Please design the compound gear that drives a servo's output wheel. It turns freely on a fixed steel pin, 1.5 mm diameter, at about 98 rpm and carries up to 0.33 N m.

Heights start at the top of the gear below it on the same pin, on which it rests.

- Driven wheel, 11.5 mm away: 24 teeth, module 0.65, 25 degrees, shift 0.13, tip 16.9 mm, from -0.6 to 5.05 mm. Above it rises a 7.6 mm hub. Ratio 24:11.
- Driving pinion, 9 mm away on the other side: 8 teeth, module 0.5, 25 degrees, shift 0.15, tip 5.15 mm, from 5.05 to 8.55 mm. Ratio 28:8. Below it is a drum, 8.8 mm across, up to 2.95 mm.
- Fixed boss round the pin: 4 mm across, its end at 6.85 mm.
- Roof: 9.35 mm.

Greased, 0 to 50 C; 200,000 a year.

At 0.33 N m the small teeth carry 330 / 3.6 = 92 N. I estimate 70 MPa at their roots, which is beyond acetal, so the gear is moulded in nylon with 30% glass, good for about 110.

The pinion has 11 teeth over 5.5 mm, so it covers the driven wheel's top and lifts the large wheel 0.45 mm clear of it. The large wheel has 28 teeth on a 3 mm face. Its 14.8 mm tip passes the output hub with 0.3 mm to spare.

The fixed boss ends inside the height of that wheel. I therefore recess the wheel's top to 8.4 mm across and leave a 1.2 mm web, which stops 0.15 mm below the boss. That keeps the pin's support close to the load.

The 1.55 mm bore runs 6.7 mm along the pin. Both sets of teeth and the bore lie in one mould half, to stay concentric. The gate sits in a small well on the rim's top.

CAD program (CadQuery, mm):

```python
"""Third gear."""

import math
import cadquery as cq

ROOT = 0.4
LEAD_IN = 0.3


class Gear:
    def __init__(self, teeth, shift, tip, form):
        self.teeth, self.shift, self.tip, self.form = teeth, shift, tip, form


class Stage:
    def __init__(self, module, pressure_angle, face, pinion, wheel):
        self.module, self.pressure_angle, self.face = module, pressure_angle, face
        self.pinion, self.wheel = pinion, wheel


STAGE_3 = Stage(0.5, 25, 3, Gear(8, 0.15, 5.15, 3.48), Gear(28, -0.32, 14.8, 13.05))
STAGE_4 = Stage(0.65, 25, 5, Gear(11, -0.1, 8.5, 6.45), Gear(24, 0.13, 16.9, 14.6))
GEAR_GAP = 0.5
GEAR_BORE = 1.55
THIRD_WEB, THIRD_RECESS = 1.2, 8.4
THIRD_GATE = 5.25
GATE_WELL = 1.2
WELL_DEPTH = 0.3


def turn(points, x=0.0, y=0.0):
    """A half section of (radius, z) points, revolved round its upright axis at x, y."""
    return cq.Workplane("XZ", origin=(x, y, 0)).polyline(points).close().revolve(360, (0, 0, 0), (0, 1, 0))


def socket(diameter, mouth, end, lead_in=LEAD_IN):
    """The half section of a hole with a lead-in at its mouth."""
    way, r = math.copysign(lead_in, end - mouth), diameter / 2
    return [(0, mouth), (r + lead_in, mouth), (r, mouth + way), (r, end), (0, end)]


def polar(radius, angle):
    return radius * math.cos(angle), radius * math.sin(angle)


def gear_plan(stage, gear, z):
    """Involute teeth with fully round roots. A pinion has a tooth on +X, a wheel a gap."""
    module, teeth, tip, form = stage.module, gear.teeth, gear.tip / 2, gear.form / 2
    alpha, step = math.radians(stage.pressure_angle), math.tau / teeth
    pitch = module * teeth / 2
    base = pitch * math.cos(alpha)
    foot = max(base, form)
    thick = module * (math.pi / 2 + 2 * gear.shift * math.tan(alpha))
    middle = step / 2 if gear is stage.wheel else 0

    def roll(radius):
        return math.acos(base / max(radius, base))

    def angle(radius, side):
        return middle + side * (thick / (2 * pitch) + math.tan(alpha) - alpha - math.tan(roll(radius)) + roll(radius))

    radii = [foot + (tip - foot) * (k / 4) ** 1.5 for k in range(5)]
    # The root arc leaves the flank along its tangent; this is the radius at its lowest point
    half_gap = middle + step / 2 - angle(form, 1)
    bend = math.pi / 2 - half_gap - roll(form)
    root = form * (math.cos(half_gap) - math.sin(half_gap) * math.tan(bend / 2))

    plan = cq.Workplane("XY", origin=(0, 0, z)).moveTo(*polar(form, angle(form, -1)))
    for k in range(teeth):
        at = k * step
        rise = [polar(r, angle(r, -1) + at) for r in radii]
        fall = [polar(r, angle(r, 1) + at) for r in reversed(radii)]
        if form < base:
            plan = plan.lineTo(*rise[0])
        plan = (
            plan.threePointArc(rise[1], rise[2])
            .threePointArc(rise[3], rise[4])
            .lineTo(*fall[0])
            .threePointArc(fall[1], fall[2])
            .threePointArc(fall[3], fall[4])
        )
        if form < base:
            plan = plan.lineTo(*polar(form, angle(form, 1) + at))
        plan = plan.threePointArc(
            polar(root, middle + step / 2 + at), polar(form, angle(form, -1) + at + step)
        )
    return plan.close()


def gate_well(x, z, way=1):
    """The dimple that keeps a torn pin gate below the face at height z. It is sunk along way."""
    r, floor = GATE_WELL / 2, z + way * WELL_DEPTH
    return turn([(0, z), (r + WELL_DEPTH, z), (r, floor), (0, floor)], x)


wheel_z = STAGE_4.face + GEAR_GAP
top, web_top = wheel_z + STAGE_3.face, wheel_z + THIRD_WEB
recess_floor = THIRD_RECESS / 2 - (top - web_top) * math.tan(math.radians(3))
recess = turn([(0, top), (THIRD_RECESS / 2, top), (recess_floor, web_top), (0, web_top)]).edges("<Z").fillet(ROOT)

result = (
    gear_plan(STAGE_4, STAGE_4.pinion, 0)
    .extrude(wheel_z)
    .union(gear_plan(STAGE_3, STAGE_3.wheel, wheel_z).extrude(STAGE_3.face))
    .cut(recess)
    .cut(gate_well(THIRD_GATE, top, -1))
    .cut(turn(socket(GEAR_BORE, 0, web_top)))
)
```
